Turning this part squeezes two rings onto a 9.525 mm tube (9.655 at most) and then holds them there. Measured from the middle of the stainless fitting body, the body's male 9/16-20 UN thread runs from 5.3 to 14.1 mm, and its spanner hexagon ends at 3.3 mm. The ring to be pushed has a 12.7 mm flange; its back slopes at 15° to the end face and reaches 20.65 mm at 10.3 mm diameter. Nothing may project beyond 26 mm.

From there the part advances 1.7 mm without touching the hexagon, against a thrust of up to 24 kN and a torque of 45 N·m from an inch spanner, 3/4 in at most. It must later come off over the rings, swollen to as much as 13.09 mm. It is reused after ethanol and steam have stripped any oil, and works from -200 to +200 °C. The yearly need is 40,000.

Thrust sets the wall and the swollen rings set the inside. A 13.1 mm chamber just lets them out, with almost nothing to spare in the worst case. Around it, a 17.0 mm collar leaves 92 mm², so 24 kN gives 260 MPa. Cold-drawn 304 at 515 MPa carries that and stays tough in the cold.

The nut is turned from 11/16 in hexagon bar with the flats left as drawn. It is 15.0 mm long, with 9.0 mm of thread running out into the chamber. The drive shoulder slopes at 15° to match the ring's back and ends at a 9.9 mm tube hole. Hole, shoulder and thread are cut in one chucking, so the push stays in line with the thread.

Bare stainless would gall on the body once the oil is gone, so thread and shoulder get 5 µm of silver. The outside stays bare.

The part in OpenSCAD (millimetres):

```openscad
// Nut. Its open face is at z = 0, 8 mm from the middle of the body when finger tight; z runs away from the body.

$fn = 96;

INCH = 25.4;
LENGTH = 46;  // whole fitting over both nuts, finger tight
THREAD_D = 9 / 16 * INCH;
CHAMFER_ANGLE = 30;  // ends of the hexagon
EDGE = 0.2;
BODY_L = 29;
MOUTH_D = 11.6;
MOUTH_ANGLE = 40;
NUT_AF = 11 / 16 * INCH;  // 11/16 in spanner
NUT_L = 15;
HOLE_D = 9.9;  // passes the tube
COLLAR_D = 17;
COLLAR_L = 3.1;
COUNTERSINK_D = 15.3;
NUT_THREAD_L = 9;
CHAMBER_D = 13.1;  // the thread's core, class 2B; clears the swaged front ferrule
DRIVE_ANGLE = 15;  // shoulder that pushes the back ferrule
NOSE_D = 10.5;  // the front ferrule's tip; 1.1 of the mouth lies ahead of it
FRONT_L = 4.8;
CAM_D = 11.3;  // recess that closes the back ferrule's tip
CAM_ANGLE = 50;  // to the end face
BACK_L = 3.4;
TIP_D = 10.4;  // the recess bears on this corner only, right over the biting edge
LEAD_D = 10.3;
eps = 0.01;

// Length of a cone from diameter d0 to d1 whose side lies at angle to the end face.
function rise(d0, d1, angle) = (d1 - d0) / 2 * tan(angle);

NUT_OVER_D = 1.2 * NUT_AF;
MOUTH_SLOPE = 90 - MOUTH_ANGLE / 2;
HALF = LENGTH / 2;
BODY_END = BODY_L / 2;
FRONT_AT = BODY_END - rise(NOSE_D, MOUTH_D, MOUTH_SLOPE);
BACK_AT = FRONT_AT + FRONT_L - rise(TIP_D, CAM_D, CAM_ANGLE);
NUT_AT = HALF - NUT_L;
SHOULDER = BACK_AT + BACK_L + rise(HOLE_D, LEAD_D, DRIVE_ANGLE) - NUT_AT;  // depth of the nut's shoulder at the tube hole
NUT_BEVEL = rise(COLLAR_D, NUT_OVER_D, CHAMFER_ANGLE);
SHOULDER_L = rise(HOLE_D, CHAMBER_D, DRIVE_ANGLE);

// Outline to revolve, from [diameter, station] pairs.
module half_section(corners) {
    polygon([for (c = corners) [c[0] / 2, c[1]]]);
}

hex_l = NUT_L - COLLAR_L;

module blank() {
    intersection() {
        translate([0, 0, -eps])
            cylinder(d = NUT_AF / cos(30), h = NUT_L + 2 * eps, $fn = 6);
        // the hexagon's chamfers and the collar
        rotate_extrude()
            half_section([
                [0, 0], [COLLAR_D, 0],
                [NUT_OVER_D, NUT_BEVEL], [NUT_OVER_D, hex_l - NUT_BEVEL],
                [COLLAR_D, hex_l], [COLLAR_D, NUT_L - EDGE],
                [COLLAR_D - 2 * EDGE, NUT_L], [0, NUT_L]
            ]);
    }
}

module bore() {
    rotate_extrude()
        half_section([
            [0, -eps], [COUNTERSINK_D, -eps], [COUNTERSINK_D, 0],
            [THREAD_D, rise(THREAD_D, COUNTERSINK_D, 45)],
            [THREAD_D, NUT_THREAD_L], [CHAMBER_D, NUT_THREAD_L],  // thread and chamber
            [CHAMBER_D, SHOULDER - SHOULDER_L], [HOLE_D, SHOULDER],  // drive shoulder
            [HOLE_D, NUT_L - EDGE], [HOLE_D + 2 * EDGE, NUT_L],  // tube hole
            [HOLE_D + 2 * EDGE, NUT_L + eps], [0, NUT_L + eps]
        ]);
}

difference() {
    blank();
    bore();
}
```
